Rain driven under the lid of an outdoor electrical box must be stopped where the lid meets the walls, 2,000 boxes a year. The walls' 1.5 mm thick top edges form a rectangle of 284 × 226 mm outside, the lid is a pan of 286 × 229 mm inside and can sit off centre by the difference, and once it is screwed down its underside stays 2.6 mm above the edges. The lid comes off for service and goes back on, and the seal must stay with it.

Closed-cell foam doesn't soak up water, and it follows a thin, folded steel edge under light pressure. At 4 mm free thickness it is squeezed to 2.6 mm, or 35%, enough to take up uneven wall tops.

The ring is 285.6 × 228.6 mm outside, 0.2 mm smaller all round than the lid's inside, so it drops in and the lid itself positions it. An adhesive back keeps it there when the lid is lifted.

With the lid pushed fully to one side, the ring still covers 1.3 mm of the 1.5 mm wall edge. The band is 10 mm wide, so the opposite edge stays well inside it, and the ring is firm enough to handle and stick down. It is cut in one piece by a steel-rule die, which leaves no joints at the corners where water could pass.

The part in CadQuery (millimetres):

```python
"""Lid gasket."""

import cadquery as cq

T, BEND_R = 1.5, 1.2  # 16 gauge steel
LID_W = 289
LID_D = 232
GASKET_T = 4
GASKET_W = 10
GASKET_PLAY = 0.4
LID_GASKET = (LID_W - 2 * T - GASKET_PLAY, LID_D - 2 * T - GASKET_PLAY, BEND_R, GASKET_T, GASKET_W)


def die_cut(w, h, r, t, band=0):
    part = cq.Workplane("XY").rect(w, h).extrude(t).edges("|Z").fillet(r)
    if band:
        opening = (
            cq.Workplane("XY")
            .rect(w - 2 * band, h - 2 * band)
            .extrude(t)
            .edges("|Z")
            .fillet(r)
        )
        part = part.cut(opening)
    return part


result = die_cut(*LID_GASKET)
```
